This part closes the wrist band of a powered glove, one-handed, on wrists 175 to 190 mm round.

- Datum: middle of the band's flat palm side, x toward the thumb, heights from the lower edge. The flat runs from x = -13.5 to 13.5; beyond it the little finger's side turns on R20 through 135° to the back.
- On a 170 mm wrist the band's ends face each other at x = -5 and -7. A larger wrist opens the gap by the difference.
- The part is sewn to the thumb's end, which is 42 mm high, and must grip the other end, whose outside is loop cloth.
- An edge tape fills the lowest 6 mm. A soft tongue inside shields the skin from 2 to 42 mm.
- It must end before the back, where hard parts sit.
- Worst pull: 27 N, when the air hose is tugged.
- Needed: 20,000 a year.

Hook tape grips the loop cloth anywhere, so one piece covers the whole range of wrists. It is 2 mm thick and die cut.

The height is 30 mm, from 7 to 37 mm above the band's edge. That clears the edge tape by 1 mm and keeps the hooks 5 mm inside the tongue at top and bottom.

It starts at x = 8, which gives 13 mm of overlap on the thumb's end for sewing. From there it crosses the gap and runs 127° round the side, stopping 8° short of the back. On a 170 mm wrist it laps the other end by 53 mm, measured along its middle. On a 190 mm wrist 33 mm remain, or roughly 950 mm² of hooks, and 27 N shears them with only 0.03 MPa.

The free end has R10 corners, which don't catch on sleeves. The piece is set to the wrist's curve, so it lies down by itself when the user lets go.

CAD program (build123d, mm):

```python
"""Band flap. The origin lies 20 mm inside the middle of the band's flat palm side, level with the band's lower edge: x toward the thumb, y out of the palm, z up."""

from build123d import *

UPRIGHT = Rot(90, 0, 0)  # turns a piece whose y is up and whose z faces the viewer into the room
CLOTH = 2  # thickness of the hook tape
BAND_SIDE_R = 20
BAND_SPREAD = 13.5
FLAP_X, FLAP_Z, FLAP_H, FLAP_WRAP, FLAP_R = 8, 7, 30, 127, 10


def lap_faces(less, low, high, wrap):
    """A strip that lies flat over the palm's side, less inside the band's outside, and runs round the little finger's side to a rounded end."""
    r = BAND_SIDE_R - less
    side = Pos(-BAND_SPREAD, 0, low) * Edge.make_circle(r, start_angle=90, end_angle=90 + wrap)
    with BuildPart() as corners:
        with BuildSketch(Pos(-BAND_SPREAD, 0, low + high / 2) * Rot(0, 0, wrap + 180) * UPRIGHT):
            with Locations((-FLAP_R, 0)):
                Rectangle(2 * FLAP_R, 2 * high, align=(Align.MIN, Align.CENTER))
            RectangleRounded(4 * FLAP_R, high, FLAP_R, align=(Align.MAX, Align.CENTER), mode=Mode.SUBTRACT)
        extrude(amount=2 * r)
    flat = Edge.make_line((FLAP_X, r, low), (-BAND_SPREAD, r, low))
    return [Face.extrude(flat, (0, 0, high)), *(Face.extrude(side, (0, 0, high)) - corners.part).faces()]


def flap_faces():
    return lap_faces(-CLOTH / 2, FLAP_Z, FLAP_H, FLAP_WRAP)


faces = flap_faces()
thickness = CLOTH

with BuildPart() as panel:
    thicken(faces, thickness / 2, both=True)

result = panel.part
```
